The nozzle of a spraying drone hangs plumb, but the stalk above it leans 25 degrees, so a joint piece is needed where their axes cross. From that crossing, the stalk, a tube 22 mm outside, ends 9 mm up its own axis and has two opposed 3.3 mm rivet holes at 34 mm. The nozzle's round neck is 12.85 mm across, reaches 6 mm above the crossing and has a 2.3 mm cross hole at the crossing, by which the nozzle must be kept from turning. The rivet holes and the cross hole all run square to the plane of the two axes. A knock of 20 N can strike the nozzle 57 mm below the crossing. Pesticide and fertiliser run over it; 6,000 are made a year.

The load is small, 20 N x 57 mm = 1.1 N m, but the piece is always wet with chemicals. Acetal does not corrode and cuts cleanly, so it is turned from rod in two chuckings and drilled in a jig.

One end is a dome of 12.7 mm radius centred where the axes cross. The nozzle's seat can then be drilled at 25 degrees and still enter the surface squarely, with an even rim. The seat is 13 mm across and holds almost 17 mm of the neck, longer than the neck is wide, so with 0.15 mm of play a knock rocks it by only about half a degree, or 0.5 mm where it strikes.

A 3.1 mm side hole leads a tapping screw into the neck's cross hole, which keeps the nozzle on and facing the right way.

The other end is a 22.1 mm bore, 35 mm deep, for the stalk. Its wall grows from about 1.75 mm to 2.15 mm at the mouth, and two 3.3 mm holes match the stalk's rivets.

CAD program (FreeCAD, mm):

```python
"""Stalk foot, drawn from the crossing of the axes with the stalk's axis as z. The nozzle's neck stands in its dome, and a cross screw keeps the nozzle from turning."""

import math
import FreeCAD as App
import Part
from FreeCAD import Vector

STALK_D = 22
STALK_LEAN = 25
RIVET_HOLE = 3.3
FOOT_L, FOOT_DOME, FOOT_R, FOOT_BORE, FOOT_RIVET_Z = 44, 9, 12.7, STALK_D + 0.1, 34
NOZZLE_NECK = (13, 19)
NECK_OVER = 6


def sin(degrees):
    return math.sin(math.radians(degrees))


def cos(degrees):
    return math.cos(math.radians(degrees))


def tan(degrees):
    return math.tan(math.radians(degrees))


def drill(shape, holes):
    for at, along, d, depth in holes:
        shape = shape.cut(Part.makeCylinder(d / 2, depth, at, along))
    return shape


PLUMB = Vector(-sin(STALK_LEAN), 0, cos(STALK_LEAN))  # upright, as the foot sees it
POINT_RISE = tan(31) / 2  # a drill's point, for each mm across
SEAT_D, SEAT_DEPTH = NOZZLE_NECK[0], FOOT_R + NECK_OVER + 2
FOOT_SEAT = (PLUMB * -FOOT_R, PLUMB, SEAT_D, SEAT_DEPTH)
FOOT_HOLES = [(Vector(0, s * (FOOT_R + 1), FOOT_RIVET_Z), Vector(0, -s, 0), RIVET_HOLE, 5) for s in (1, -1)] + [(Vector(0, -FOOT_R, 0), Vector(0, 1, 0), 3.1, FOOT_R - 3)]
FOOT_MOUTH_D = 2 * FOOT_R + 1

dome = Part.makeSphere(FOOT_R, Vector(0, 0, 0), Vector(0, 0, 1), -90, 0, 360)
foot = dome.fuse(Part.makeCone(FOOT_R, FOOT_MOUTH_D / 2, FOOT_L)).removeSplitter()
foot = foot.cut(Part.makeCylinder(FOOT_BORE / 2, FOOT_L, Vector(0, 0, FOOT_DOME)))
foot = drill(foot, [FOOT_SEAT, *FOOT_HOLES])
foot = foot.cut(Part.makeCone(SEAT_D / 2, 0, SEAT_D * POINT_RISE, PLUMB * (SEAT_DEPTH - FOOT_R), PLUMB))

result = foot.removeSplitter()
Part.show(result)
```
